- Task: joins the hub of a robot arm's joint to the slot-profile bar that forms the next link.
- Datum: the joint's axis and the hub's end face.
- Hub: flange 88 mm in diameter and 10 mm thick, six M6 threads on a 79 mm circle, a 58 mm bore open at the end.
- Bar: 40 × 40 mm, running straight out from 47 mm off the axis. Its lower face lies 2 mm from the hub's end face, toward the gear. M8 slot nuts sit 70 and 110 mm from the axis, in the lower face and in one side face.
- Loads: 97 N m from the arm's weight, and 229 N m peak drive torque, which reverses. The bar mustn't shift in its seat.
- Volume: 8 a year, the same for upper arms and forearms.

Reversing torque would work the bar to and fro in any clearance. So the bar is drawn sideways against a tall cheek, 30 mm high, 9 mm thick and 70 mm long, by two M8 screws, and its end butts on a lug 47 mm from the axis. The opposite cheek is only 12 mm high and stands 0.3 mm clear.

The weight bends the piece between hub and bar. A bare plate would flex there, so the cheeks run on round the hub as a rim and make a tray with a 14 mm floor under the bar.

It is milled from 6061-T6 plate, the cheek's holes in a jig, and anodised black. The hub's flange sits in an 88 mm bore. Under it a 62 mm recess, 9 mm deep, saves about 70 g; the 3 mm skin that remains closes the hub's open end.

The part in CadQuery (millimetres):

```python
"""Root plate. A tray: its cheeks run on round the hub as a rim, so that the arm's weight nowhere bends the bare plate.
z runs along the joint's axis toward the gear, and the hub's end face lies at z = -76; x runs out along the bar."""

import cadquery as cq

CLEAR = {2.5: 2.9, 3: 3.4, 4: 4.5, 5: 5.5, 6: 6.6, 8: 9, 10: 11}
CUT_PLAY = 0.3
PROFILE = 40
SLOT_NUT_PITCH = 40
CHEEK_HALF = 29
CHEEK_H = 12
FENCE_H, BUTT_HALF = 30, 7  # a link is drawn against a tall cheek, which carries the drive's torque without play, and its end butts on a lug

HUB_BORE = 58
HUB_FLANGE_D = 88
HUB_PCD = 79
HUB_END = -76
ROOT_R, ROOT_T, ROOT_FLOOR, ROOT_NUT_X, ROOT_END, LINK_START = 52, 14, 3, 90, 128, 47
LINK_Z = HUB_END + 2


def block(x0, x1, y0, y1, z0, z1):
    return cq.Workplane("XY", origin=(x0, y0, z0)).box(x1 - x0, y1 - y0, z1 - z0, centered=False)


low, top, left = LINK_Z - ROOT_T, LINK_Z + CHEEK_H, -PROFILE / 2 - CUT_PLAY

# A round head about the origin with a tail.
part = (
    cq.Workplane("XY", origin=(0, 0, low))
    .circle(ROOT_R)
    .extrude(top - low)
    .union(block(0, ROOT_END, -CHEEK_HALF, CHEEK_HALF, low, top))
    .edges("|Z and (not >X)")
    .fillet(20)
)

part = part.cut(block(LINK_START, ROOT_END, left, PROFILE / 2, LINK_Z, top))
for y0, y1 in ((left, -BUTT_HALF), (BUTT_HALF, PROFILE / 2)):
    part = part.cut(block(0, LINK_START, y0, y1, LINK_Z, top))

# The tall cheek, with the holes for the screws into the profile's side slot.
part = part.union(block(ROOT_R + 6, ROOT_END, PROFILE / 2, CHEEK_HALF, LINK_Z, LINK_Z + FENCE_H))
side_holes = (
    cq.Workplane("XZ", origin=(ROOT_NUT_X, PROFILE / 2, LINK_Z + PROFILE / 2))
    .rarray(SLOT_NUT_PITCH, 1, 2, 1)
    .circle(CLEAR[8] / 2)
    .extrude(-CHEEK_HALF)
)
part = part.cut(side_holes)

hub_seat = cq.Workplane("XY", origin=(0, 0, HUB_END)).circle(HUB_FLANGE_D / 2).extrude(top - HUB_END)
hub_recess = (
    cq.Workplane("XY", origin=(0, 0, low + ROOT_FLOOR))
    .circle(HUB_BORE / 2 + 2)
    .extrude(HUB_END - low - ROOT_FLOOR)
)
hub_bolts = (
    cq.Workplane("XY", origin=(0, 0, low))
    .polarArray(HUB_PCD / 2, 30, 360, 6)
    .circle(CLEAR[6] / 2)
    .extrude(HUB_END - low)
)
root_screws = (
    cq.Workplane("XY", origin=(ROOT_NUT_X, 0, low))
    .rarray(SLOT_NUT_PITCH, 1, 2, 1)
    .circle(CLEAR[8] / 2)
    .extrude(LINK_Z - low)
)

result = part.cut(hub_seat).cut(hub_recess).cut(hub_bolts).cut(root_screws)
```
